Vibration must not undo the rod that locks a stamper into a mould. This wheel sits on the rod, and a sprung pawl catches it. Distances are from the end face of the plate that the rod comes out of.
- Rod: 9.95 mm across, with a 3 mm cross hole at 13 mm. The hexagon for the setter's handle starts at 18.5 mm and must stay free; the wheel goes on over it.
- Pawl: 9.8 mm thick, from 0.1 to 9.9 mm. Its holding face points along a radius of the rod and reaches in to 8.1 mm from the axis. Lifted, it clears a radius of 11 mm.
- Seen from outside, the rod turns clockwise to lock, with the pawl riding over the wheel. Anticlockwise is blocked.
- One turn of the rod moves the stamper's holder by 0.48 mm.
- Torque: 5 N m at most, either way.
- 40 a year, used at up to 120 °C.

The wheel must let the rod turn one way and hold 5 N m the other way. Twelve saw teeth do that: a radial flank to hold, and a ramp that lifts the pawl. A step of 30° moves the holder by 0.48 / 12 = 0.04 mm, the most it can back off before the pawl catches.

The teeth run from 8 to 9.9 mm radius, so the pawl's tip clears the root and, when lifted, the crests. They are 9 mm wide. At 5 N m the flank carries 5 / 0.009 = 556 N on 1.8 × 9 mm, or 34 N/mm².

42CrMo4 is hardened against wear from the pawl. The blank is turned and cross-drilled, the 10 mm bore is ground, and the teeth are wire-cut last, so hardening can't distort them.

A hub carries the 3 mm cross pin beyond the pawl's reach. It is 16 mm across, no wider than the tooth roots, so the wire passes along it. It ends 2 mm before the hexagon.

The part in FreeCAD (millimetres):

```python
"""Ratchet. z = 0 is its inner face, 0.5 mm out from the plate's end face, and z points outward along the rod.

INTER_END is the distance of the plate's end face from the middle of the mould.
"""

from math import cos, radians, sin
import FreeCAD as App
import Part
from FreeCAD import Vector


def polar(radius, angle):
    return radius * cos(radians(angle)), radius * sin(radians(angle))


INTER_END = 130
EDGE = 0.4
RATCHET_U, CROSS_PIN_U = INTER_END + 0.5, INTER_END + 13
RATCHET_R, RATCHET_ROOT, RATCHET_TEETH, RATCHET_T = 10, 8, 12, 9
HUB_R, BORE_R, LENGTH = 8, 5, 16


def ratchet_outline():
    return [polar(r, 360 * k / RATCHET_TEETH) for k in range(RATCHET_TEETH) for r in (RATCHET_R - 0.1, RATCHET_ROOT)]


section = [
    (RATCHET_R - EDGE, 0),
    (RATCHET_R, EDGE),
    (RATCHET_R, RATCHET_T),
    (HUB_R, RATCHET_T),
    (HUB_R, LENGTH - EDGE),
    (HUB_R - EDGE, LENGTH),
    (BORE_R + EDGE, LENGTH),
    (BORE_R, LENGTH - EDGE),
    (BORE_R, EDGE),
    (BORE_R + EDGE, 0),
]
profile = Part.makePolygon([Vector(r, 0, z) for r, z in section + section[:1]])
ratchet = Part.Face(profile).revolve(Vector(0, 0, 0), Vector(0, 0, 1), 360)

# cross pin
cross_pin = Part.makeCylinder(3 / 2, 18, Vector(0, 9, CROSS_PIN_U - RATCHET_U), Vector(0, -1, 0))
ratchet = ratchet.cut(cross_pin)

# teeth
outline = [Vector(x, y, 0) for x, y in ratchet_outline()]
teeth = Part.Face(Part.makePolygon(outline + outline[:1])).extrude(Vector(0, 0, RATCHET_T))
ratchet = ratchet.cut(Part.makeCylinder(RATCHET_R + 1, RATCHET_T).cut(teeth))

result = ratchet
Part.show(result)
```
